A side brush at the right front of a floor robot is driven through spur gears. We need the case that holds them. Datum: the brush's axis at floor level; x towards the motor, y to the left of x seen from above, z up, mm.

Requirements:
- Stand on three chassis bosses with faces at z 20.4, at (−20, 0), (22, 19) and (58, 15.5), for 2.2 mm screws.
- Centre itself in a 14 mm hole in the chassis skin, z 15 to 17.5.
- Carry the brush's acetal shaft, 9.9 across, whose gear, 18.7 across, begins at z 24.5.
- End inside the cup of the brush's hub, 18 across, with its middle at z 11.4 and its rim at z 13.
- Hold two steel pins, 2 x 14, at x 12 and 27, lower ends at z 21.5. Their gears, 24.7 across, begin at z 27.5 and 30.5, with pinions 3.2 long below.
- Take a lid at z 34.5, which carries the motor at x 42 and steadies the pins' upper ends.
- Stand a stalled brush, 0.14 N m, plus grit and damp.
- Yearly quantity: 100,000.

The stalled brush loads the three screws with only a few newtons, so ABS is strong enough, and one injection moulding can combine housing, bearing and feet.

The brush's shaft runs directly in the case. Acetal slides well on ABS with a little grease. It must be one cleared for ABS, such as a PFPE grease: many oils crack ABS that is under stress, as it is round the pressed pins and the screws. The bore is nearly 12 mm long, more than the shaft's diameter, so the brush does not wobble much. The bore tapers by half a degree to leave the mould, as does the shaft. Outside, the bearing's boss is 13.6 mm across and centres the drive in the chassis hole. It ends 0.4 mm below the rim of the brush's hub, so grit must climb over that rim to reach the bore.

The walls are about 1.6 mm thick and clear the largest gears by 0.8 mm. Two posts of 4.2 mm grip the pins and end 0.2 mm under the pinions.

Three ears, 2 mm thick, reach the chassis bosses. Two of them lie on the same side, which makes this case right-handed. Posts at both ends take the lid's screws.

The model, in FreeCAD:

```python
"""Right brush case."""

import math
import FreeCAD as App
import Part
from FreeCAD import Vector

WALL = 2
THIN = 1.5
DRAFT = 0.6
PILOT_S = 1.75
CLEAR_S = 2.4
BOSS_S = 4.8
PINION = (0.5, 12, 0.3)
SPUR = (0.5, 48, -0.3)
BRUSH_SPUR = (0.5, 36, -0.3)
STAGE = PINION[0] * (PINION[1] + SPUR[1]) / 2
BRUSH_STAGE = PINION[0] * (PINION[1] + BRUSH_SPUR[1]) / 2
FACE, LAYER, FIRST_LAYER = 2.6, 3, 3.4  # face width, step from stage to stage, first stage from the motor's face
PIN_D, PIN_L, PIN_FOOT = 2, 14, 1.4  # ISO 2338
POST_TOP = 11.4
BRUSH_FACE, BRUSH_BASE, BRUSH_SHAFT = 36.5, 20.4, 10  # motor's face, underside of the case, journal
BRUSH_CASE = [(-11.8, 12, 9), (-11.8, -12, 9), (9, -14.7, 14), (32, -14.7, 14), (59, -12, 9), (59, 12, 9), (32, 14.7, 14), (9, 14.7, 14)]
BRUSH_LID_SCREWS, BRUSH_EARS = [(-13, 0), (60.4, 0)], [(-20, 0), (22, 19), (58, 15.5)]


def tan(a):
    return math.tan(math.radians(a))


def outline(corners, z, grow=0):
    """A wire at height z round convex, counterclockwise corners (x, y, radius), with its sides moved outward by grow."""
    spots, bends = [Vector(x, y, z) for x, y, r in corners], []
    for k, corner in enumerate(corners):
        come = (spots[k] - spots[k - 1]).normalize()
        go = (spots[(k + 1) % len(spots)] - spots[k]).normalize()
        turn = come.getAngle(go)
        out = Vector(come.y + go.y, -come.x - go.x, 0).normalize()
        tip = spots[k] + out * (grow / math.cos(turn / 2))
        r = corner[2] + grow
        reach = r * math.tan(turn / 2)
        bends.append([tip - come * reach, tip - out * (r / math.cos(turn / 2) - r), tip + go * reach])
    edges = []
    for bend, after in zip(bends, bends[1:] + bends[:1]):
        edges.append(Part.Arc(*bend).toShape())
        edges.append(Part.LineSegment(bend[-1], after[0]).toShape())
    return Part.Wire(edges)


def prism(corners, z0, z1, taper=DRAFT, grow=0):
    """An outline extruded from z0 to z1; it narrows by taper on the way."""
    end = grow - abs(z1 - z0) * tan(taper)
    return Part.makeLoft([outline(corners, z0, grow), outline(corners, z1, end)], True, True)


def post(x, y, d, z0, z1, taper=DRAFT):
    """A boss or a core pin, d across at z0."""
    base, way, h = Vector(x, y, z0), Vector(0, 0, z1 - z0), abs(z1 - z0)
    if taper:
        return Part.makeCone(d / 2, d / 2 - h * tan(taper), h, base, way)
    return Part.makeCylinder(d / 2, h, base, way)


def hole(x, y, d, z0, z1):
    return post(x, y, d, z0, z1, 0)


def rib(path, thick, z0, z1):
    """A straight rib from the first point of the path to the second."""
    start, end = [Vector(x, y, z0) for x, y in path]
    go = (end - start).normalize()
    out = Vector(go.y, -go.x, 0) * (thick / 2)
    corners = [start + out, end + out, end - out, start - out]
    return Part.Face(Part.makePolygon(corners + corners[:1])).extrude(Vector(0, 0, z1 - z0))


def pilot(x, y, d, z0, z1):
    """A blind pilot hole with its lead-in at z0; a deep one has draft about its mean size."""
    way, depth = math.copysign(1, z1 - z0), abs(z1 - z0)
    lean = depth / 2 * tan(DRAFT) if depth > 7 else 0
    axis, neck = Vector(0, 0, way), Vector(x, y, z0 + 0.3 * way)
    lead = Part.makeCone(d / 2 + lean + 0.4, d / 2 + lean, 0.4, Vector(x, y, z0 - 0.1 * way), axis)
    if lean:
        bore = Part.makeCone(d / 2 + lean, d / 2 - lean, depth - 0.3, neck, axis)
    else:
        bore = Part.makeCylinder(d / 2, depth - 0.3, neck, axis)
    return lead.fuse(bore)


def brush_gear_z():
    return BRUSH_FACE - FIRST_LAYER - 2 * LAYER - FACE


side = 1

top, floor = BRUSH_FACE - WALL, BRUSH_FACE - PIN_FOOT - PIN_L + 1.6
seats = [(BRUSH_STAGE + (1 - k) * STAGE, BRUSH_FACE - FIRST_LAYER - FACE - (k + 1) * LAYER - 0.4) for k in (0, 1)]

case = prism(BRUSH_CASE, BRUSH_BASE, top, grow=0.1)
adds = [post(x, y, BOSS_S + 0.2, BRUSH_BASE, top) for x, y in BRUSH_LID_SCREWS]
for x, y in BRUSH_EARS:
    root = (x + 6, 0) if x < 0 else (x - 6 * (x > 50), side * y / 2)
    adds.append(rib([(x, side * y), root], 7, BRUSH_BASE, BRUSH_BASE + WALL))
    adds.append(hole(x, side * y, 7.1, BRUSH_BASE, BRUSH_BASE + WALL))
adds.append(post(0, 0, BRUSH_SHAFT + 3.7, BRUSH_BASE + 1, POST_TOP + 1.2))  # bearing, and pilot in the chassis
case = case.multiFuse(adds).removeSplitter()

case = case.cut(prism(BRUSH_CASE, top + 1, floor, grow=-THIN))

case = case.multiFuse([
    post(seats[0][0], 0, 4.2, seats[0][1], floor - 1, -DRAFT),
    hole(seats[1][0], 0, 4.2, floor - 1, seats[1][1]),
    post(0, 0, BRUSH_SHAFT + 3, floor - 1, brush_gear_z() - 0.1),
]).removeSplitter()

cuts = [post(0, 0, BRUSH_SHAFT + 0.1, brush_gear_z(), POST_TOP, 0.5)]
cuts += [pilot(x, 0, PIN_D - 0.03, z, BRUSH_FACE - PIN_FOOT - PIN_L + 0.4) for x, z in seats]
cuts += [pilot(x, y, PILOT_S, top, top - 9) for x, y in BRUSH_LID_SCREWS]
cuts += [hole(x, side * y, CLEAR_S, 0, top) for x, y in BRUSH_EARS]
for tool in cuts:
    case = case.cut(tool)

result = case.removeSplitter()
Part.show(result)
```
